Each jaw of our log grapple turns on a pin through two bronze bushes in the head, and each bush needs a housing in a 6 mm head plate. Take the plate's outer face as datum. The bush is 38 mm outside and 40 long, including a 4 mm flange of 44 mm, and the flange must seat 6 mm outside the datum. The bush has its grease ring 26 mm in from that seat, fed by an M8 x 1 nipple with 5.5 mm of thread. Levers swing past 59 mm inside the datum. When someone pries with one jaw, a bush sees 52 kN radially. The plate gets hot from welding and our jigs hold bores in line to 0.2 mm only. 800 a year.

A 6 mm plate can't hold a 36 mm long bush seat, so I pass a turned S355 boss through it and weld it in. It is 42 mm long, which backs the whole bush and stops 23 mm short of the levers.

A rim, 60 mm across and 6 mm wide, stops against the plate's outer face. It puts the flange seat at the right distance without measuring and gives the weld a shoulder. The body is 52 mm, leaving a 7 mm wall round the 38 mm seat: enough for the nipple's 5.5 mm of thread, whose hole enters radially 26 mm from the seat.

The seat is finished only after welding, since heat would pull a finished bore out of round and out of line. A boss turned straight to 38 mm would have nothing left to bore, so this one is turned to 37 mm, which leaves 0.5 mm a side, and bored to 38 H7 once it is welded in. Edges have 1 mm chamfers; those of the bore are 1.5 mm, so that 1 mm is left after boring to lead the bush in.

CAD program (FreeCAD, mm):

```python
"""Head boss. Its own outer face, the bush flange's seat, is z = 0; the rim stops on the head plate, whose outer face (the brief's datum) is z = -6"""

import FreeCAD as App
import Part
from FreeCAD import Vector

LEAD_IN = 1
BUSH_D = 38
TURNED_BORE_D = 37  # bored to BUSH_D, H7, once the boss is welded in
NIPPLE_THREAD = 8
HEAD_BOSS_D, HEAD_BOSS_LENGTH, HEAD_BOSS_RIM_D, HEAD_BOSS_RIM, HEAD_NIPPLE_AT = 52, 42, 60, 6, 26

HEAD_BOSS_NIPPLE = Vector(0, HEAD_BOSS_D / 2, -HEAD_NIPPLE_AT)

bore_chamfer = LEAD_IN + (BUSH_D - TURNED_BORE_D) / 2  # LEAD_IN is left after boring
bore_r, boss_r, rim_r = TURNED_BORE_D / 2, HEAD_BOSS_D / 2, HEAD_BOSS_RIM_D / 2

# Half section: radius, z
section = [
    (bore_r + bore_chamfer, 0),
    (rim_r - LEAD_IN, 0),
    (rim_r, -LEAD_IN),
    (rim_r, -HEAD_BOSS_RIM),
    (boss_r, -HEAD_BOSS_RIM),
    (boss_r, -HEAD_BOSS_LENGTH + LEAD_IN),
    (boss_r - LEAD_IN, -HEAD_BOSS_LENGTH),
    (bore_r + bore_chamfer, -HEAD_BOSS_LENGTH),
    (bore_r, -HEAD_BOSS_LENGTH + bore_chamfer),
    (bore_r, -bore_chamfer),
]
points = [Vector(r, 0, z) for r, z in section]
profile = Part.Face(Part.makePolygon(points + points[:1]))
boss = profile.revolve(Vector(0, 0, 0), Vector(0, 0, 1), 360)

nipple = Part.makeCylinder(NIPPLE_THREAD / 2, HEAD_BOSS_D / 2, HEAD_BOSS_NIPPLE, Vector(0, -1, 0))

result = boss.cut(nipple)
Part.show(result)
```
